A baby lies in a tray on top of a dresser, and this wall closes the tray's front, where the carer stands. It fits between two side walls whose inner faces are 876 mm apart; they are 18 mm thick and 85 mm high. The dresser's top is the tray's floor and the height datum, and must not be drilled. The wall has to stand at least 70 mm above it but no higher than the sides, so that a carer can reach over in comfort. It must take a 133 N pull at its middle. The buyer joins the walls with a hex key and may take them apart years later. Its outside is in full view. 20,000 a year.

Forearms rest on this wall, so it is 79 mm high, a little below the sides, with its upper edges rounded to 4 mm. The material is 18 mm MDF, painted.

With 133 N at mid-length the moment is 133 x 876 / 4 = 29,100 N mm, and the stress 6.8 MPa. Strength is ample, but the wall would bow up to 19 mm if the end joints gave no stiffness. That is the price of a slim wall with nothing fixed to the floor, and is to be tested.

Wood screws would wear out in MDF ends when the tray is taken apart. Instead each end has a hole for an M6 bolt, 48 mm up, that meets a barrel nut 26 mm in. A dowel 20 mm up stops the wall from twisting. The barrel nut's bore opens on the inner face and leaves 3.5 mm of board, so the outside stays clean.

CAD program (CadQuery, mm):

```python
"""Tray front. The origin is the middle of the inner face's lower edge."""

import cadquery as cq

SIDES = (-1, 1)  # left and right
BOARD = 18
TRAY_HALF = 456
TRAY_R = 4
TRAY_FRONT_H = 79
TRAY_IN = TRAY_HALF - BOARD
FRONT_BOLT_Z = 48
HEAD_SUNK = 2.5
FRONT_DOWEL_Z = 20
DOWEL_D = 8
DOWEL_L = 30
DOWEL_IN = 12
BARREL_D, BARREL_L, BARREL_REACH, BOLT_L, BOLT_HOLE = 10, 14, 26, 50, 7
BARREL_AXIS = BARREL_L / 2


def end_bore(s, d, depth, y, z):
    return (
        cq.Workplane("YZ", origin=(s * TRAY_IN, y, z))
        .circle(d / 2)
        .extrude(-s * depth)
    )


def barrel_bores(s):
    """The bolt's hole from a tray wall's end, and the barrel nut's across it."""
    bolt = end_bore(s, BOLT_HOLE, BOLT_L - BOARD + HEAD_SUNK + 4, -BARREL_AXIS, FRONT_BOLT_Z)
    barrel = (
        cq.Workplane("XZ", origin=(s * (TRAY_IN - BARREL_REACH), 0, FRONT_BOLT_Z))
        .circle((BARREL_D + 0.2) / 2)
        .extrude(BARREL_L + 0.5)
    )
    return bolt.union(barrel)


wall = (
    cq.Workplane("XY", origin=(0, -BOARD, 0))
    .box(2 * TRAY_IN, BOARD, TRAY_FRONT_H, centered=(True, False, False))
    .edges("|X and >Z")
    .fillet(TRAY_R)
)
for s in SIDES:
    wall = wall.cut(barrel_bores(s))
    wall = wall.cut(end_bore(s, DOWEL_D, DOWEL_L - DOWEL_IN + 1, -BOARD / 2, FRONT_DOWEL_Z))

result = wall
```
